- Axle and clamp of a lamp's tilt joint. The head of the lamp turns with this bolt, and the user's nut must not loosen as it does.
- Datum: the joint plane, x = 0.
- Fixed half: round hole 8 mm, from x = −18.5 to −10. On its outer face lies a disc spring, 16 mm outside and 8.2 inside, to be held at 0.75 mm height, where it gives 380 N.
- From −10 to 10: an open space in which sleeved wires lie loosely round the bolt.
- Moving half: square hole 5.5 mm, from 10 to 20.5.
- Wing nut M5, 9 mm high, bears at x = 20.5.
- A strong hand puts 1.5 N m on the nut, up to about 2,000 N of pull.
- Seen from outside; indoors. 1,000 a year.

The bolt has to turn in one half and be locked in the other. It is turned from free-cutting brass C360 bar, its square is milled, and it is tumbled.

Under a domed head, 15.5 mm across and 3.5 mm high, comes a 7.92 mm journal. It stays round through nearly all the wiring space, to spare the sleeves the square's corners, and ends 1 mm short of the moving half. The square is 5.42 mm across flats, 0.08 mm under its hole. It stops 3 mm below the nut's face, so the nut always clamps the joint and never lands on the square.

The M5 thread ends flush with the nut, 48.75 mm from the underside of the head. At 2,000 N the thread carries 2,000 / 14.2 mm² = 141 MPa, about half of what half-hard bar stands. The head's thin rim is less certain and should be tested at 1.5 N m.

The part in FreeCAD (millimetres):

```python
"""Pivot bolt. Z runs along the brief's +x; z = 0 is the underside of the head, at x = -19.25."""

import math

import FreeCAD as App
import Part
from FreeCAD import Vector

ROOM_DEPTH = 10
NUT_H = 9
NUT_FACE = 20.5
SPRING_SEAT = 18.5
SPRING_FITTED = 0.75
BOLT_D = 5
JOURNAL_D, SQUARE_HOLE, PIVOT_PLAY, BOLT_HEAD_D, BOLT_HEAD_H = 8, 5.5, 0.08, 15.5, 3.5
JOURNAL_R, SQUARE, UNDER_HEAD = (JOURNAL_D - PIVOT_PLAY) / 2, SQUARE_HOLE - PIVOT_PLAY, SPRING_SEAT + SPRING_FITTED
JOURNAL_L, SQUARE_END, BOLT_L = UNDER_HEAD + ROOM_DEPTH - 1, UNDER_HEAD + NUT_FACE - 3, UNDER_HEAD + NUT_FACE + NUT_H
BOLT = [(0, -BOLT_HEAD_H), (4.5, -BOLT_HEAD_H), (BOLT_HEAD_D / 2, -1.5), (BOLT_HEAD_D / 2, 0), (JOURNAL_R, 0), (JOURNAL_R, SQUARE_END - 1),
        (BOLT_D / 2, SQUARE_END), (BOLT_D / 2, BOLT_L - 0.5), (BOLT_D / 2 - 0.5, BOLT_L), (0, BOLT_L)]


def corner_arc(before, corner, after, radius):
    """Start, middle and end of the arc that rounds a corner."""
    back = (before - corner).normalize()
    ahead = (after - corner).normalize()
    half = back.getAngle(ahead) / 2
    reach = radius / math.tan(half)
    middle = corner + (back + ahead).normalize() * (radius / math.sin(half) - radius)
    return corner + back * reach, middle, corner + ahead * reach


points = [Vector(x, 0, z) for x, z in BOLT]
crown = corner_arc(points[0], points[1], points[2], 10)
rim = corner_arc(points[1], points[2], points[3], 1)

profile = Part.Wire([
    Part.makeLine(points[0], crown[0]),
    Part.Arc(*crown).toShape(),
    Part.makeLine(crown[2], rim[0]),
    Part.Arc(*rim).toShape(),
    *Part.makePolygon([rim[2]] + points[3:] + points[:1]).Edges,
])

bolt = Part.Face(profile).revolve(Vector(0, 0, 0), Vector(0, 0, 1), 360)

square = Part.makeBox(SQUARE, SQUARE, SQUARE_END - JOURNAL_L, Vector(-SQUARE / 2, -SQUARE / 2, JOURNAL_L))
around_square = Part.makeCylinder(JOURNAL_D, SQUARE_END - JOURNAL_L, Vector(0, 0, JOURNAL_L)).cut(square)

result = bolt.cut(around_square)
Part.show(result)
```
